Design the casing that holds the crossed shafts of a right-angle gearbox. Datum: the crossing of the axes; z runs forward along the output, y up.

- Front, z = 45: steel ring Ø89.5 with a Ø71 × 7.5 recess; eight M5 screws on Ø80, 25° either side of each axis, reach 10.5 mm in.
- Below, y = −45: housing with a Ø56 × 17.5 pilot; four M5 screws on Ø80, on the axes, reach 10 mm in.
- Bearings on z: 35 × 62 × 14 from z = 30, with a 0.3 shim each side (1.3 kN radial, 910 N forward); 12 × 32 × 10 from −39 to −29, floating, with a 1 mm spring washer behind (0.4 kN).
- Two Ø53 bevels turn about z and y, 17 to 28 mm from the crossing.
- A Ø62 carrier starts at z = 48.

Grease goes in from above. It is hosed down, reaches 90 °C and should be light. We need 1,200 a year.

Dies do not pay at 1,200 a year, so this is a milled and bored block of aluminium 6061-T6, black anodised with the fits masked.

The output bores step down from the front: Ø63 round the carrier, Ø62 and Ø32 for the bearings. Both seats are cut in one set-up and stay in line. The Ø56 bore between them clears the Ø53 bevels by 1.5 mm and leaves a shoulder for the large bearing. A circlip groove in front takes the 910 N.

The front pilot, Ø71 × 7, carries an O-ring groove against the hose. The lower front screw hole is flat-bottomed at 12.7 mm, which leaves 1.3 mm to the bearing seat; a drill point would eat into that.

The upper rear corner carries little, so a 30 × 30 mm slope takes off about 0.11 kg. It leaves 2.1 mm over the main bore. The M16 plug on top sits in a recess 5 mm deep.

CAD program (CadQuery, mm):

```python
"""Elbow."""

from math import cos, dist, radians, sin, tan
import cadquery as cq

FRAME = 90
HALF = FRAME / 2
RING_W = 30
SLOPE, ELBOW_EDGE = 30, 3.5
EDGE = 0.5
K6 = -0.01
G6 = 0.01
B6007 = (35, 62, 14)
B6201 = (12, 32, 10)
WAVE_ROOM = 1
SHIM = 0.3  # the middle one of a set that goes from 0.2 to 0.4 in steps of 0.02
CLIP62 = (62, 65, 2, 2.15)
RING_PILOT, NECK_PILOT, PILOT_L, PILOT_BORE = 71, 56, 7, 63
GLAND_AT = 1.5
GLAND_W = 2
GLAND_DEEP = 1.15
SCREW_PCD, SCREW_ANGLE = 80, 25
PITCH = {5: 0.8, 6: 1}
TAP_ROOM = 2.5
DRILL_POINT = 140
SHORT_TAP, LONG_TAP = 11.3, 12
NECK_DRILLED = 12.7  # flat-bottomed, to stay clear of the fixed bearing's seat
CARRIER_BACK = -27
TAIL_AT = -29
FIXED_AT = 30
TAIL_RELIEF = 26
HOUSING_AT = HALF + RING_W
FIXED_END, TAIL_END = FIXED_AT + B6007[2], TAIL_AT - B6201[2]
NECK_ROOM = 30
PLUG_RECESS = 23
PLUG_D = 16
PLUG_SEAT = HALF - 5


def polar(r, angle):
    return r * cos(angle), r * sin(angle)


def four(pcd, *starts):
    """Places on a bolt circle, every 90 degrees from each start."""
    return [polar(pcd / 2, radians(start + 90 * k)) for k in range(4) for start in starts]


HOUSING_SCREWS = four(SCREW_PCD, -SCREW_ANGLE, SCREW_ANGLE)
NECK_SCREWS = four(SCREW_PCD, 0)


def contour(*corners):
    """Half section of a turned piece, up the outside and down the inside: (diameter, z[, chamfer])."""
    points = []
    for k, (d, z, *size) in enumerate(corners):
        if not size:
            points.append((d, z))
            continue
        for d2, z2, *_ in (corners[k - 1], corners[(k + 1) % len(corners)]):
            share = size[0] / dist((d / 2, z), (d2 / 2, z2))
            points.append((d + (d2 - d) * share, z + (z2 - z) * share))
    return points


def half_section(points):
    return cq.Workplane("XZ").polyline([(d / 2, z) for d, z in points]).close()


def pilot(d, face, way, length=PILOT_L):
    """Corners of a pilot with its O-ring groove."""
    near, far, floor = face + way * GLAND_AT, face + way * (GLAND_AT + GLAND_W), d - 2 * GLAND_DEEP
    return [(d, face), (d, near), (floor, near), (floor, far), (d, far), (d, face + way * length, EDGE)][::way]


def clip_groove(clip, top):
    """Corners of a circlip's groove in a bore."""
    seat, groove, _, width = clip
    return [(seat + K6, top), (groove, top), (groove, top - width), (seat + K6, top - width)]


def tapped(d, depth):
    """A blind hole under z = 0, with the drill's point."""
    drill, bottom = d - PITCH[d], -depth - TAP_ROOM
    point = bottom - drill / 2 / tan(radians(DRILL_POINT / 2))
    return half_section([(0, point), (drill, bottom), (drill, -depth), (d, -depth), (d, 0), (0, 0)]).revolve()


ELBOW_NOSE, TAIL_STOP, TAIL_FLOOR = HALF + PILOT_L, TAIL_END - WAVE_ROOM, TAIL_END - 2
ELBOW_SIDE = [(HALF, HALF), (HALF, SLOPE - HALF), (HALF - SLOPE, -HALF), (-HALF, -HALF), (-HALF, HALF)]
FIXED_BORE, TAIL_BORE = B6007[1] + K6, B6201[1] + G6
ELBOW_CLIP, CARRIER_ROOM = FIXED_END + SHIM + CLIP62[2], HOUSING_AT + CARRIER_BACK - EDGE
ELBOW_PILOT = contour(*pilot(RING_PILOT, HALF, 1), (0, ELBOW_NOSE), (0, HALF))
ELBOW_ROOM = contour(
    (PILOT_BORE, ELBOW_NOSE), (PILOT_BORE, CARRIER_ROOM), (FIXED_BORE, CARRIER_ROOM - EDGE), *clip_groove(CLIP62, ELBOW_CLIP),
    (FIXED_BORE, FIXED_AT - SHIM), (NECK_PILOT, FIXED_AT - SHIM), (NECK_PILOT, TAIL_AT), (TAIL_BORE, TAIL_AT, EDGE),
    (TAIL_BORE, TAIL_STOP), (TAIL_RELIEF, TAIL_STOP), (TAIL_RELIEF, TAIL_FLOOR), (0, TAIL_FLOOR))

elbow = (
    cq.Workplane("YZ")
    .polyline(ELBOW_SIDE).close()
    .extrude(HALF, both=True)
    .faces("|X").edges("not (<Y or >Z)").chamfer(ELBOW_EDGE)
    .faces(">Z").edges().chamfer(EDGE)
    .union(half_section(ELBOW_PILOT).revolve())
    .cut(half_section([*ELBOW_ROOM, (0, ELBOW_NOSE)]).revolve())
)

housing_hole = tapped(5, LONG_TAP).val()
elbow = (
    elbow.copyWorkplane(cq.Workplane("XY", origin=(0, 0, HALF)))
    .pushPoints(HOUSING_SCREWS)
    .eachpoint(lambda place: housing_hole.moved(place), useLocalCoordinates=True, combine="cut")
)

elbow = (
    elbow.copyWorkplane(cq.Workplane("XZ", origin=(0, -HALF, 0)))
    .pushPoints([(0, 0)])
    .cskHole(NECK_PILOT, NECK_PILOT + 2 * EDGE, 60, NECK_ROOM)
    .pushPoints(NECK_SCREWS)
    .hole(5, SHORT_TAP)
    .pushPoints(NECK_SCREWS)
    .hole(5 - PITCH[5], NECK_DRILLED)
)

elbow = (
    elbow.copyWorkplane(cq.Workplane("ZX", origin=(0, HALF, 0)))
    .pushPoints([(0, 0)])
    .cboreHole(PLUG_D, PLUG_RECESS, HALF - PLUG_SEAT, HALF)
)

result = elbow
```
